Four of these in each small drone, 20,000 a year, hold a moulded nylon guard 14 mm below a flat chassis plate. Take the guard's upper face as datum. Below it the guard has a boss 12.5 mm deep with a hole that narrows from 3.95 to 3.7 mm, and a 1.5 mm plate or washer lies under that. An M2 screw comes from above through the chassis and another from below; the lower one must not loosen as the nylon creeps. One of the four also carries a soft holder that must not turn on it. A bump can push the guard sideways with 50 N; assume that one post takes it all.

Creep decides the form. The post stands on the guard with a 5 mm shoulder and runs on through the boss as a 3.6 mm sleeve, 12.5 mm long. The lower screw therefore tightens on the sleeve's end, and its preload passes through metal.

It is turned from 7075-T6 bar and tapped M2, 5.2 mm deep, at both ends. The sleeve keeps a 0.8 mm wall round the thread.

Two flats, 4 mm apart over the top 11.5 mm, take a spanner and stop the soft holder from turning. They also thin the section under the chassis. The tapered hole touches the sleeve first at its lower end, so 50 N acts 26.5 mm below the chassis. Over about 10 mm³ that gives 130 MPa, which this alloy bears. All four posts are alike, so none can be fitted in the wrong place.

The part in build123d (millimetres):

```python
"""Post. Its origin is in the shoulder that stands on the guard."""

from build123d import *

M2 = 2
M2_CORE = 1.6
TAP_ROOM = 0.8  # drilled beyond a blind thread
HEAD_H = 1.3
PLATE_T = 3.5
POST_D, POST_THREAD, POST_CHAMFER = 5, 5.2, 0.2
POST_FLATS, POST_FLAT_L = 4, 11.5  # the flats take a spanner and key the capacitor holder
SLEEVE_D = 3.6
BOTTOM_T = 1.5
RING_DOWN, BAY_DEPTH = 17.5, 12.5
BOTTOM_Z = HEAD_H
RING_Z = BOTTOM_Z + BOTTOM_T + BAY_DEPTH
TOP = RING_Z + RING_DOWN
UNDER = TOP - PLATE_T
POST_L = UNDER - RING_Z
HANGING = (Align.CENTER, Align.CENTER, Align.MAX)


def pair(x, y):
    return [(-x, y), (x, y)]


def turned(rows):
    """The half section of a round piece, from rows of radius, z."""
    with BuildSketch(Plane.XZ) as section:
        Polygon(*rows, align=None)
    return section.sketch


POST_SLEEVE = [(SLEEVE_D / 2 - POST_CHAMFER, -BAY_DEPTH), (SLEEVE_D / 2, POST_CHAMFER - BAY_DEPTH), (SLEEVE_D / 2, 0), (POST_D / 2, 0)]


def tapped(depth):
    """The section of a blind M2 hole that runs up from z = 0."""
    drilled = depth + TAP_ROOM
    return turned([(0, 0), (M2 / 2, 0), (M2 / 2, depth), (M2_CORE / 2, depth), (M2_CORE / 2, drilled), (0, drilled + 0.3)])


with BuildPart() as post:
    revolve(turned([(0, -BAY_DEPTH), *POST_SLEEVE, (POST_D / 2, POST_L - POST_CHAMFER), (POST_D / 2 - POST_CHAMFER, POST_L), (0, POST_L)]))
    with Locations(*[(x, y, POST_L) for x, y in pair(POST_FLATS, 0)]):
        Box(POST_FLATS, POST_D, POST_FLAT_L, align=HANGING, mode=Mode.SUBTRACT)
    for end in (Pos(0, 0, -BAY_DEPTH), Pos(0, 0, POST_L) * Rot(180, 0, 0)):
        revolve(end * tapped(POST_THREAD), mode=Mode.SUBTRACT)

result = post.part
```
